A robot's motor leads rise through the middle of its turning waist, and this fixed lining keeps them out of the gear grease around them; 200 are needed a year. With the top face of a 16 mm iron deck as zero, it stands in a Ø40 H7 hole through the deck with 5 mm free below for a grommet, passes a spinning hollow gear of Ø46 bore from 20 to 131 mm, and meets a lip seal for a Ø40 shaft from 135 to 142 mm, above which at least 5 mm stays free for a second grommet. The seal turns round it through 340° at up to 140°/s, while six leads of 6 to 9 mm run inside.

The part needs a firm foot, a smooth seal land and the largest bore that the gear allows. Stock 304 pipe of 42.4 × 3.2 gives a Ø36 bore. The leads fill about 300 of its 1,018 mm², and the pipe clears the gear by (46 − 42.4) / 2 = 1.8 mm. Only the ends are turned.

The lower end is Ø40.06 over 21 mm, a press fit in the deck. The step up to the pipe's own diameter lands on the deck and sets the height, leaving 5 mm below for the grommet. The upper 20 mm are turned to Ø40 and polished for the seal. Stainless needs no coating there that the lip could wear through. A 2 mm cone at the tip leads the lip on without cutting it. The total length of 170 mm leaves 7 mm above the seal.

The part in CadQuery (millimetres):

```python
"""Waist tube. z = 0 is its lower end, 21 mm below the deck's top face."""

import cadquery as cq

LEAD_IN = 0.5

WAIST_RV_OUT, WAIST_RV_GRIP = 75, 16
PILOT_DEPTH = 4  # of a carrier in its link
TUBE_PROUD = 5  # of a cable tube, for its grommet
TURRET_Z = 187
DECK_TOP = TURRET_Z - WAIST_RV_OUT + PILOT_DEPTH
DECK_SEAT = TURRET_Z - WAIST_RV_OUT - WAIST_RV_GRIP
WAIST_TUBE_D, WAIST_TUBE_WALL, WAIST_TUBE_L, WAIST_PIPE = 40, 2, 170, 42.4  # turned at both ends from pipe 42.4 x 3.2
WAIST_TUBE_Z, WAIST_JOURNAL, WAIST_TUBE_PRESS = DECK_SEAT - TUBE_PROUD, 20, 0.06
CARRIER_SEAT = DECK_TOP - PILOT_DEPTH
WAIST_TUBE_PROFILE = [
    (WAIST_TUBE_D / 2 - WAIST_TUBE_WALL, 0),
    ((WAIST_TUBE_D + WAIST_TUBE_PRESS) / 2 - LEAD_IN, 0),
    ((WAIST_TUBE_D + WAIST_TUBE_PRESS) / 2, LEAD_IN),
    ((WAIST_TUBE_D + WAIST_TUBE_PRESS) / 2, CARRIER_SEAT - WAIST_TUBE_Z),
    (WAIST_PIPE / 2, CARRIER_SEAT - WAIST_TUBE_Z),
    (WAIST_PIPE / 2, WAIST_TUBE_L - WAIST_JOURNAL),
    (WAIST_TUBE_D / 2, WAIST_TUBE_L - WAIST_JOURNAL),
    (WAIST_TUBE_D / 2, WAIST_TUBE_L - 2),
    (WAIST_TUBE_D / 2 - 0.7, WAIST_TUBE_L),  # the last cone leads the seal's lip on
    (WAIST_TUBE_D / 2 - WAIST_TUBE_WALL, WAIST_TUBE_L),
]

result = cq.Workplane("XZ").polyline(WAIST_TUBE_PROFILE).close().revolve(360, (0, 0, 0), (0, 1, 0))
```
